Please design the pivot that holds a turning cover on a handle's head. It shows in the middle of the handle's face, and nothing on it may be undone from outside.

Heights are from the door's outer face. The head has a blind socket with its floor at 22.7, tapering from 8.4 mm at the mouth to 8.1 at the floor, with two flats 6.8 apart over the lowest 2.6. Through the floor comes an M4 x 10 screw from behind, its head seated at 20.5. The cover's hub has an 8.4 bore in a round recess 16.4 across; the top of the hub is at 33.35. The cover must turn freely, yet stay on if someone pries at its rim.

Outdoors, -30 to +80 °C. We need 20,000 a year.

Prying on the cover pulls straight on this part's thread, so I want metal: a zinc die casting, powder coated.

The head is 16 mm across and 1.1 thick, and fills the cover's recess. Its underside is at 33.6, 0.25 above the hub. The stem stands on the socket's floor, so tightening the screw can't close that gap and the cover stays free.

The stem tapers from 8 to 7.7 mm, which is both draft and clearance in the socket. Two flats 6.4 apart on its last 3 mm stop it from turning when the screw is driven or the cover rubs on it.

The M4 hole is tapped from the stem's end, 8.9 deep, and the screw reaches 7.8 into it. The hole is blind and stops about 1 mm under the face, so the outside is plain, with a small rounded edge and nothing for a tool to hold.

The part in OpenSCAD (millimetres):

```openscad
// Button.

$fn = 96;

BUTTON_END = 22.7;
BUTTON_TAP = 8.9;
BUTTON_DRILL = 10;
BUTTON_D = 16;
BUTTON_Z = 33.6;
BUTTON_TOP = 34.7;
BUTTON_STEM = 8;
BUTTON_FLATS = 6.4;
BUTTON_FLATS_L = 3;
BUTTON_DRAFT = 0.05;
BUTTON_FILLET = 0.3;

eps = 0.01;

// Revolves a profile of [radius, z] points about z.
module turned(profile) {
    rotate_extrude() polygon(profile);
}

// A blind M4 hole from z = 0 up.
module tapped_m4(thread, depth) {
    turned([
        [0, -eps], [2, -eps], [2, thread],
        [1.65, thread], [1.65, depth], [0, depth + 1]
    ]);
}

module button() {
    // the rim's fillet runs from the drafted side to the top face
    draft = atan(BUTTON_DRAFT / (BUTTON_TOP - BUTTON_Z));
    fillet_x = BUTTON_D / 2 - BUTTON_DRAFT - BUTTON_FILLET * tan(45 - draft / 2);
    fillet_z = BUTTON_TOP - BUTTON_FILLET;
    steps = 16;

    turned(concat(
        [
            [0, BUTTON_END],
            [BUTTON_STEM / 2 - 0.15, BUTTON_END],
            [BUTTON_STEM / 2, BUTTON_Z],
            [BUTTON_D / 2, BUTTON_Z]
        ],
        [
            for (i = [0 : steps])
                let (a = draft + (90 - draft) * i / steps)
                [fillet_x + BUTTON_FILLET * cos(a), fillet_z + BUTTON_FILLET * sin(a)]
        ],
        [[0, BUTTON_TOP]]
    ));
}

// two flats at the stem's end
module flats() {
    for (side = [-1, 1])
        translate([
            side * (BUTTON_FLATS + BUTTON_STEM) / 2,
            0,
            BUTTON_END + (BUTTON_FLATS_L - eps) / 2
        ])
            cube([BUTTON_STEM, BUTTON_STEM + 2 * eps, BUTTON_FLATS_L + eps], center = true);
}

difference() {
    button();
    flats();
    translate([0, 0, BUTTON_END]) tapped_m4(BUTTON_TAP, BUTTON_DRILL);
}
```
